The electronics of a wearable lifting aid sit in a bay in its spine, on the side toward the wearer's back. We need the cover.

From the spine's lower edge and centre line: the spine is 130 mm wide, and the bay is 118 mm wide, from 6 to 208 mm up. M3 threads are ready at 62 mm to each side, at heights of 12, 107 and 200 mm. A plate that rocks with the shoulders starts 218 mm up and comes within 1.5 mm of the spine's face, so end below it. Cables rise about 5 mm in front of that face, at the centre line and up to 10 mm to each side. They turn back toward the bay just below the lower edge, and are all behind the face by about 12 mm up.

A foam pad gets glued on, and the wearer leans against it. Technicians open it for service. Ten a year.

A flat cover with holes is a laser job, and ten a year need no tool. It is 1.5 mm 5052 sheet, which stays light and lies flat under the glued pad.

The outline is 134 × 214 mm. It overhangs the spine by 2 mm on each side, and stops 4 mm below the rocking plate, which would otherwise rub on it. Six 3.4 mm holes match the M3 threads, so it comes off with one key. The corners are rounded to 3 mm, as it lies at someone's back.

The cables come up in front of the cover and have to get behind it. A notch 24 mm wide and 22 mm high, open at the lower edge, lets them bend in. Because it is open, the lid lifts off without unplugging anything. Its inner corners have 8 mm radii. How far the sheet gives when the wearer leans on it is to be tested.

The model, in FreeCAD:

```python
"""Spine lid. y is the height above the wearer's soles, with the spine's lower edge at 1128; z = 0 lies on the spine."""

import FreeCAD as App
import Part
from FreeCAD import Vector

SPINE_W = 130
SPINE_LOW = 1128
SPINE_WALL = 6
BAY_TOP, LID_T, LID_Z = 1336, 1.5, (1140, 1235, 1328)  # the bay for the electronics
CLEAR = {3: 3.4, 4: 4.5, 5: 5.5, 6: 6.6, 8: 8.5}
LID_SCREWS = [(side * (SPINE_W / 2 - SPINE_WALL / 2), y) for side in (-1, 1) for y in LID_Z]


def rounded_plate(width, height, radius, y):
    """A plate of the lid's thickness with rounded corners, centred on (0, y)."""
    plate = Part.makeBox(width, height, LID_T, Vector(-width / 2, y - height / 2, 0))
    corners = [e for e in plate.Edges if e.BoundBox.ZLength > LID_T / 2]
    return plate.makeFillet(radius, corners)


lid = rounded_plate(SPINE_W + 4, BAY_TOP + SPINE_WALL - SPINE_LOW, 3, (SPINE_LOW + BAY_TOP + SPINE_WALL) / 2)
holes = [Part.makeCylinder(CLEAR[3] / 2, LID_T, Vector(x, y, 0)) for x, y in LID_SCREWS]
notch = rounded_plate(24, 44, 8, SPINE_LOW)

result = lid.cut(holes + [notch])
Part.show(result)
```
